Toothed-belt drives need a fixed pin for the idler pulley, which can also be pulled outward to tension the belt. Each machine has three, so the shop makes 180 a year.

All positions are from the pulley's middle. The pulley is 20 mm wide and runs on two ball bearings of 12 mm bore and 8 mm width, whose outer faces are flush with its sides. It turns in a pocket 25 mm wide. On both sides of the pocket the pin slides in a slot 12.2 mm high; the slot is 56 mm wide across the housing, and its corners are rounded to 4.5 mm radius. Two M5 tension screws pull square to the pin, 19.5 mm either side of the middle.

The belt pulls with up to 1,000 N. The bearings must not wander sideways. Paint mist is about.

The pin stands still, bends under the belt and seats two bearings. It is turned from C45, ground to 12 mm k6 for a light press fit, and blackened.

The tension screws are its supports. Each bearing passes on 500 N at 6 mm from the middle, 13.5 mm from the screw: 6.75 N m, or 40 MPa in a 12 mm pin. At the circlip groove the diameter is 11.5 mm and the moment 4.75 N m, so 32 MPa.

Two grooves begin at 10 mm from the middle, at the bearings' outer faces. The circlips keep the bearings in place to 0.1 mm and still fit in the 25 mm pocket. M5 threads cross the pin at 19.5 mm and use its full diameter. At 49 mm long, the pin covers both threads and ends 3.5 mm short of the slot's end walls. The slot's rounded corners stop it sooner: centred in the slot's height, it has 0.4 mm of play each way. Chamfered ends lead the bearings on.

CAD program (FreeCAD, mm):

```python
"""Idler axle."""

import FreeCAD as App
import Part
from FreeCAD import Vector

PULLEY_W = 20
SHAFT_D = 12
IDLER_AXLE_L = 49
TIE_Y = 19.5
CIRCLIPS = {12: (1, 11.5, 1.1, 15.6), 25: (1.2, 23.9, 1.3, 30)}
LEAD_IN, PRESS = 0.5, 0.01
X = Vector(1, 0, 0)
SIDES = (-1, 1)


def drill(points, way, d, depth):
    return [Part.makeCylinder(d / 2, depth, p, way) for p in points]


def shaft(d, z0, z1):
    body = Part.makeCylinder(d / 2, z1 - z0, Vector(0, 0, z0))
    rims = [e for e in body.Edges if isinstance(e.Curve, Part.Circle)]
    return body.makeChamfer(LEAD_IN, rims)


def circlip_groove(d, z, way):
    at, along = Vector(0, 0, z), Vector(0, 0, way)
    outside = Part.makeCylinder((d + 1) / 2, CIRCLIPS[d][2], at, along)
    bore = Part.makeCylinder(CIRCLIPS[d][1] / 2, CIRCLIPS[d][2], at, along)
    return outside.cut(bore)


axle = shaft(SHAFT_D + PRESS, -IDLER_AXLE_L / 2, IDLER_AXLE_L / 2)  # k6
for s in SIDES:
    axle = axle.cut(circlip_groove(SHAFT_D, s * PULLEY_W / 2, s))
for hole in drill([Vector(-SHAFT_D, 0, s * TIE_Y) for s in SIDES], X, 5, 2 * SHAFT_D):
    axle = axle.cut(hole)

result = axle.removeSplitter()
Part.show(result)
```
